Background: an aircraft's tailplane has two thin skins over a tube. Midway along each half, something must hold the skins apart and tie them to the tube.

Requirements, measured aft from the leading edge and symmetric about the mid-plane:
- Inner faces of the skins: about 25.6 mm apart at 32 mm, 32.4 at 103 mm and 29.4 at 167 mm, rounding to the leading edge.
- Tube: 16 mm, centred at 32 mm.
- Rear spar: its front face at 167 mm.
- A 3 mm servo lead runs along the span 122 mm aft, and is threaded through after bonding.
- Air load: about 100 N up or down, from skins to tube.
- Damp air, −10 to 40 °C.
- 60 a year, the same for left and right.

A flat web is enough to carry 100 N from skins to tube, and plywood bonds well to both. At 6 mm thick its edge gives the skins a proper glue line, and the laser cuts the whole outline with no tool.

The outline lies 0.2 mm inside the skins for glue, and stops 0.1 mm short of the rear spar. The tube passes through a 16.2 mm hole with more than 4 mm of wood above and below it, at the shallowest loaded place.

For the lead I cut a slot 40 mm long and 16 mm high, centred 132 mm aft. That is much larger than a 3 mm cable, so the lead can be fished through a closed tailplane, and it takes weight out where the rib is deep. About 7 mm of wood remains above and below. The rib is symmetric, so one piece serves both sides.

The model, in CadQuery:

```python
"""Tail rib."""

import math
import cadquery as cq

Z = cq.Vector(0, 0, 1)
GLUE = 0.2
SEAM = 1
SKIN = 1.8
RIB_T = 6
TAIL_HINGE = 2590
FIN_HALF = 16
TAIL_Y = 2410
TAIL_FOIL = [(0, 0), (0, 14), (45, 22), (TAIL_HINGE - TAIL_Y - SEAM, FIN_HALF)]
TAIL_SPAR_Y = 32
TAIL_SPAR_TUBE = (16, 1.5)
TAIL_LOOM_Y = 122
POST = 12


def bezier(points, t):
    points = [cq.Vector(*q) for q in points]
    while len(points) > 2:
        points = [a + (b - a) * t for a, b in zip(points, points[1:])]
    return points[0] + (points[1] - points[0]) * t, (points[1] - points[0]).normalized()


def camber(points, inset=0):
    """One face of an aerofoil from its leading edge aft, moved inward by inset."""
    steps = [k / 20 for k in range(21)]
    inward = math.copysign(1, points[1][1]) * inset
    return cq.Edge.makeSpline([q + t.cross(Z) * inward for q, t in (bezier(points, s) for s in steps)], parameters=steps)


def foil(upper, inset=0):
    """A whole aerofoil section."""
    a, b = camber(upper, inset), camber([(u, -v) for u, v in upper], inset)
    return cq.Wire.assembleEdges([a, cq.Edge.makeLine(a.endPoint(), b.endPoint()), b])


t = RIB_T

profile = (
    cq.Sketch()
    .face(foil(TAIL_FOIL, inset=SKIN + GLUE))
    .push([(TAIL_FOIL[-1][0] - 0.1, 0)])
    .rect(2 * POST, 4 * FIN_HALF, mode="s")
    .reset()
    .push([(TAIL_SPAR_Y, 0)])
    .circle(TAIL_SPAR_TUBE[0] / 2 + 0.1, mode="s")
    .reset()
    .push([(TAIL_LOOM_Y + 10, 0)])
    .slot(40 - 16, 16, mode="s")
    .reset()
)

result = cq.Workplane("YZ").placeSketch(profile).extrude(t / 2, both=True)
```
